You have the base plate of a small indoor rover's body. It joins cabin, legs and electrics; 500 a year. Datum: centreline over the leg pivots, x forward, y left, mm.

- Side walls, above: sheet 2.85 to 3.15 thick at y = ±66.5, tabs 16 long at x = -85, -2.5, 80, M3 screws at x = -45.5, 40.5.
- Leg brackets, below: same sheet at y = ±44.4 and ±58.8, tabs 24 long at x = 0, M3 screws at x = -47, 30.
- Controller: M3 at (104, -26.5), (98.9, 25.5), (70.9, 25.5); its edge lies at x = 106.5.
- Motor driver: M3 on a 37 square about (-69, -3).
- Battery: 25 long about x = 0.5, under a 10 wide strap at y = -15.
- Leg leads: plugs of 5.4 x 2.8 rise at (-28, ±51.6); a slit grommet for an 8 mm hole in a 3 mm panel then goes round each lead.

A 3 N payload stands ahead of the battery. The tyres' sides, at y = ±78.6, are the limit.

Everything here is a hole or slot in one plane, so I laser-cut the plate from 3 mm acrylic, which also insulates the boards.

It measures 216 x 150 mm with R6 corners. The front edge, at x = 108, covers the controller. The sides leave 6.8 mm of sheet outside the wall slots and stay 3.6 mm inside the limit.

Tab slots are 0.4 mm larger than the nominal tab both ways, so the thickest sheet still has 0.25 mm of play. The web between a wall slot and the outer bracket slot is 66.5 - 58.8 - 3.4 = 4.3 mm.

The payload bends the plate between the inner brackets, 88.8 mm apart: 3 x 88.8 / 4 = 67 N mm. If only a 40 mm strip carries it, the stress is 67 / 60 = 1.1 MPa.

Screw holes are 3.2 mm. Holes of 8 mm pass the plugs and then hold the grommets, and two slots of 13 x 3 mm beside the battery take the strap.

CAD program (CadQuery, mm):

```python
"""Floor."""

import cadquery as cq

SHEET = 3  # extruded acrylic to ISO 7823-2, 2.85 to 3.15 thick
SLOT_PLAY = 0.4
M3_HOLE = 3.2
FLOOR_REAR, FLOOR_FRONT, FLOOR_WIDTH, FLOOR_CORNER = -108, 108, 150, 6
BODY_WIDTH = 136
WALL_Y = (BODY_WIDTH - SHEET) / 2
WALL_SCREWS_X = (-45.5, 40.5)
WALL_TABS_X, WALL_TAB = (-85, -2.5, 80), 16
GROMMET_X = -28
GROMMET_HOLE = 8
GEARBOX_T = 18.8
LEG_Y = 64  # the rocker's outer face; depths across a leg are measured inward from it
BRACKET_SCREWS_X = (-47, 30)
BRACKET_TAB = 24
BUSH_L = 3.4
FLANGE_T = 0.5
END_PLAY = BUSH_L - SHEET
STAGGER = SHEET + FLANGE_T + END_PLAY / 2
ROCKER_IN = SHEET + GEARBOX_T  # depth of the inner rocker plate
BRACKET_DEPTHS = (STAGGER, ROCKER_IN - STAGGER)
REAR_DEPTH = SHEET + GEARBOX_T / 2  # the rear motor's middle
UNO_AT = (106.5, -40.5)  # the corner by the barrel jack; the USB socket faces the right wall, so the built rover is programmed from above, at the ICSP header
UNO_HOLES = ((13.97, 2.54), (66.04, 7.62), (66.04, 35.56), (15.24, 50.8))
DRIVER_AT = (-69, -3)
DRIVER_HOLE_PITCH = 37
BATTERY_AT = (0.5, -3)
BATTERY_SIZE = (25, 54, 19)
STRAP_Y = -15
STRAP_W = 10
UNO_SCREWS = [(UNO_AT[0] - v, UNO_AT[1] + u) for u, v in UNO_HOLES[:3]]  # the fourth hole lies too near a socket for a screw's head
DRIVER_SCREWS = [(DRIVER_AT[0] + i * DRIVER_HOLE_PITCH / 2, DRIVER_AT[1] + j * DRIVER_HOLE_PITCH / 2) for i in (-1, 1) for j in (-1, 1)]
WALL_SCREWS = [(x, side * WALL_Y) for side in (-1, 1) for x in WALL_SCREWS_X]
BRACKETS_Y = [side * (LEG_Y - depth - SHEET / 2) for side in (-1, 1) for depth in BRACKET_DEPTHS]
BRACKET_SCREWS = [(x, y) for y in BRACKETS_Y for x in BRACKET_SCREWS_X]
GROMMET_Y = LEG_Y - REAR_DEPTH  # midway between a leg's brackets

floor = (
    cq.Workplane("XY")
    .moveTo((FLOOR_REAR + FLOOR_FRONT) / 2, 0)
    .rect(FLOOR_FRONT - FLOOR_REAR, FLOOR_WIDTH)
    .extrude(SHEET)
    .edges("|Z")
    .fillet(FLOOR_CORNER)
    .faces(">Z")
    .workplane(origin=(0, 0, SHEET))
    .pushPoints([(x, side * WALL_Y) for x in WALL_TABS_X for side in (-1, 1)])
    .rect(WALL_TAB + SLOT_PLAY, SHEET + SLOT_PLAY)
    .cutThruAll()
    .pushPoints([(0, y) for y in BRACKETS_Y])
    .rect(BRACKET_TAB + SLOT_PLAY, SHEET + SLOT_PLAY)
    .cutThruAll()
    .pushPoints(WALL_SCREWS + BRACKET_SCREWS + UNO_SCREWS + DRIVER_SCREWS)
    .hole(M3_HOLE)
    .pushPoints([(GROMMET_X, -GROMMET_Y), (GROMMET_X, GROMMET_Y)])
    .hole(GROMMET_HOLE)
    .pushPoints([(BATTERY_AT[0] + end * (BATTERY_SIZE[0] + SHEET) / 2, STRAP_Y) for end in (-1, 1)])
    .slot2D(STRAP_W + SHEET, SHEET, 90)
    .cutThruAll()
)

result = floor
```
